- Covers a cream trough and carries a small milk chamber above it.
- Datum: the trough's flat rim, on which the lid rests. The wall inside is 122.8 mm across and the rim 130 mm outside.
- Cream flies outward from the middle, 2 mm below the datum, and must not get into the joint.
- A spinning nut, 32 mm across, reaches 11 mm above the datum, and a tube, 18 mm across, reaches 11.5.
- The chamber's flat floor, 92 mm across, is joined on at 14.6 mm. Chamber, milk and float weigh less than 1 kg.
- A nozzle, 11.9 mm across, passes down through the middle.
- It lifts off by hand, with the chamber, for washing.
- Make 1,500 a year.

The cream jet hits the wall just below the joint, so the lid needs a skirt in front of it. The skirt is 122.6 mm across and reaches 7 mm down, 5 mm below the jet. Cream strikes it and drips into the trough, and the same skirt centres the lid with 0.1 mm of play on each side.

From the skirt the sheet turns outward, rests on the rim, folds back and rises as a cone to a flat top. The top's underside is 14 mm above the rim, which leaves 2.5 mm over the spinning tube. The flat gives the chamber's floor a wide face for solder, and the 12 mm hole takes the nozzle.

I spin it from 0.6 mm stainless 304 and polish it. The cone makes this thin sheet stiff enough for a load of under 10 N. The fold at the rim needs a second spinning step, but it makes skirt, seat and cover out of one piece, without a seam in the cream's way.

CAD program (OpenSCAD, mm):

```openscad
// Chamber lid; the trough's rim, on which it rests, lies at z = 290 (CREAM_TOP).

$fn = 180;

RIM_Z = 250;
SHEET = 0.6;
CREAM_R = 62;
COVER_RISE = 20;
SPIGOT_PLAY = 0.1;
LID_Z = 304;
CHAMBER_R = 46;

function xy(p) = [p.x, p.y];
function unit(v) = v / norm(v);
function reversed(list) = [for (k = [len(list) - 1 : -1 : 0]) list[k]];

// The arc of radius r that rounds corner p between its neighbours a and b.
function arc(a, p, b, r) =
    let (
        u = unit(a - p),
        v = unit(b - p),
        half = acos(u * v) / 2,
        centre = p + unit(u + v) * r / sin(half),
        start = p + u * r / tan(half) - centre,
        from = atan2(start.y, start.x),
        sweep = (180 - 2 * half) * (cross(-u, v) > 0 ? 1 : -1),
        steps = ceil(abs(sweep) * $fn / 360)
    )
    [for (k = [0 : steps])
        let (angle = from + sweep * k / steps)
        centre + r * [cos(angle), sin(angle)]];

// A flat outline; a third number rounds that corner.
module face(points) {
    n = len(points);
    polygon([
        for (k = [0 : n - 1])
            let (p = points[k])
            each len(p) > 2
                ? arc(xy(points[(k + n - 1) % n]), xy(p), xy(points[(k + 1) % n]), p[2])
                : [p]
    ]);
}

// The line that runs t to the right of a line of points.
function beside(points, t) =
    let (
        n = len(points),
        ways = [for (k = [0 : n - 2]) unit(xy(points[k + 1]) - xy(points[k]))]
    )
    [for (k = [0 : n - 1])
        let (
            p = points[k],
            a = ways[max(k - 1, 0)],
            b = ways[min(k, n - 2)],
            q = xy(p) + [a.y + b.y, -a.x - b.x] * t / (1 + a * b)
        )
        len(p) > 2 ? [q.x, q.y, p[2] + (cross(a, b) > 0 ? t : -t)] : q];

// A solid of revolution about z from (r, z) points.
module turned(points) {
    rotate_extrude() face(points);
}

CREAM_TOP = RIM_Z + 2 * COVER_RISE;
LID_SKIRT = CREAM_R - 2 * SHEET - SPIGOT_PLAY; // it goes into the cream trough, and catches the cream's jet below the joint
LID = [
    [LID_SKIRT, CREAM_TOP - 7],
    [LID_SKIRT, CREAM_TOP + SHEET, 3 * SHEET],
    [CREAM_R + 6.5, CREAM_TOP + SHEET, 2 * SHEET],
    [CHAMBER_R, LID_Z, 3],
    [6, LID_Z],
]; // inside

turned(concat(LID, reversed(beside(LID, SHEET))));
```
